This part caps the wall-side upright of a printer's mast, holds one end of the lift belt's idler axle and stops the carriage at the top. From the middle of the upright's 60 x 30 mm end, which has M8 threads 15 mm to each side along the long way, the 8 mm axle runs parallel to the short side, 31.5 mm up; an 8 mm long spacer, clamped between this bracket and the idler's hub, begins 18 mm out toward the room, and another support holds its far end. A 15 mm buffer with an M4 stud hangs 62 mm to one side of the middle on the long axis, facing down; the belt puts 325 N on this end of the axle at rest and 650 N when the lift motor pulls its hardest upward, and the carriage can push the buffer up with 650 N. 200 are built yearly.

Two directions are needed, a flat on the upright's end and a cheek square to the axle, so one bend in laser-cut 6 mm S235 does it. The cheek's outer face stands 18 mm from the middle, where the spacer begins, and carries the axle in an 8.2 mm hole. That puts it almost over the upright's edge: 650 N acts 15 mm from the screws and bends the 54 mm wide root by only 650 x 15 / 324 = 30 MPa.

The buffer is the harder case. The flat runs out to it as a 34 mm wide arm with a tapped M4 hole. Near the screws the cheek stiffens the arm, so the weak place is where the cheek ends, 35 mm from the buffer: 650 x 35 / 204 = 112 MPa, of 235. In 4 mm sheet the same place would see 250 MPa.

Two M8 screws hold the bracket, and the cheek's top corners are rounded to 22 mm. The screws' 9 mm holes end only 1.5 mm from the start of the bend, which would draw them out of round, so these two are not laser-cut but drilled from below after bending.

The model, in build123d:

```python
"""Top bracket."""

from functools import cache
from build123d import *

X, Y, Z = Vector(1, 0, 0), Vector(0, 1, 0), Vector(0, 0, 1)


def grid(xs, ys, zs):
    """Every point with one of these x, y and z."""
    xs, ys, zs = (v if isinstance(v, (tuple, list)) else (v,) for v in (xs, ys, zs))
    return [Vector(x, y, z) for x in xs for y in ys for z in zs]


def pair(middle, pitch):
    return (middle - pitch / 2, middle + pitch / 2)


CLEAR = {3: 3.4, 4: 4.5, 5: 5.5, 6: 6.6, 8: 9}
SPACER_L = 8
BAR = 30
WIDE = 60
BAR_CORES = pair(0, WIDE - BAR)
AXLE_HOLE = 8.2
WHEEL_W = 22
STACK = WHEEL_W + 2 * SPACER_L
MAST_Y = (260, 465)
GUIDE_Y = MAST_Y[1]
LIFT_BELT_Y = 428
TOP_FACE = LIFT_BELT_Y + STACK / 2
TOP_T, TOP_W, TOP_CHEEK, TOP_ROLLER_UP, TOP_BUFFER_X = 6, 34, 54, 31.5, -62
CUT, STANDING = Mode.SUBTRACT, (Align.CENTER, Align.CENTER, Align.MIN)


def plane(at=(0, 0, 0), way=Z, across=None):
    """A work plane that faces along way, with its x along across."""
    return Plane(origin=at, x_dir=across if across is not None else Y if abs(way.X) > 0.5 else X, z_dir=way)


def spots(points, way=Z, across=None):
    return [plane(p, way, across).location for p in points]


def rods(points, way, d, length, mode=Mode.ADD):
    with Locations(*spots(points, way)):
        Cylinder(d / 2, length, align=STANDING, mode=mode)


def holes(points, way, d, depth):
    rods(points, way, d, depth, CUT)


def flange(start, end, out, up, height, t, ears=(0, 0)):
    """A square bend of inner radius t. start and end lie on its outer corner line; the sheet arrives along out and leaves along up.
    Ears lengthen the leg past the bend, to close a corner."""
    start, end = Vector(start), Vector(end)
    along, width = (end - start).normalized(), (end - start).length
    with BuildSketch(plane(start - out * 2 * t + up * 2 * t, out.cross(up), out)) as knee:
        Circle(2 * t)
        Circle(t, mode=CUT)
        Rectangle(2 * t, 2 * t, align=(Align.MIN, Align.MAX), mode=Mode.INTERSECT)
    extrude(knee.sketch, width, dir=along)
    with BuildSketch(plane(start - along * ears[0] + up * 2 * t, out.cross(up), out)) as leg:
        Rectangle(t, height - 2 * t, align=(Align.MAX, Align.MIN))
    extrude(leg.sketch, width + sum(ears), dir=along)


@cache
def make_top_bracket():
    """Caps the wall-side upright; carries the belt's idler and the upper buffer."""
    face = TOP_FACE - GUIDE_Y
    with BuildPart() as piece:
        with BuildSketch():
            with Locations((TOP_BUFFER_X - 10, face + 2 * TOP_T)):
                RectangleRounded(WIDE / 2 - TOP_BUFFER_X + 10, TOP_W, 2, align=Align.MIN)
        extrude(amount=TOP_T)
        flange(*grid(pair(0, TOP_CHEEK), face, 0), -Y, Z, TOP_ROLLER_UP + 16, TOP_T)
        fillet(piece.edges().filter_by(Axis.Y).group_by(Axis.Z)[-1], 22)
        holes(grid(BAR_CORES, 0, 0), Z, CLEAR[8], TOP_T)
        holes([X * TOP_BUFFER_X], Z, 4, TOP_T)
        holes(grid(0, face, TOP_ROLLER_UP), Y, AXLE_HOLE, TOP_T)
    return piece.part


result = make_top_bracket()
```
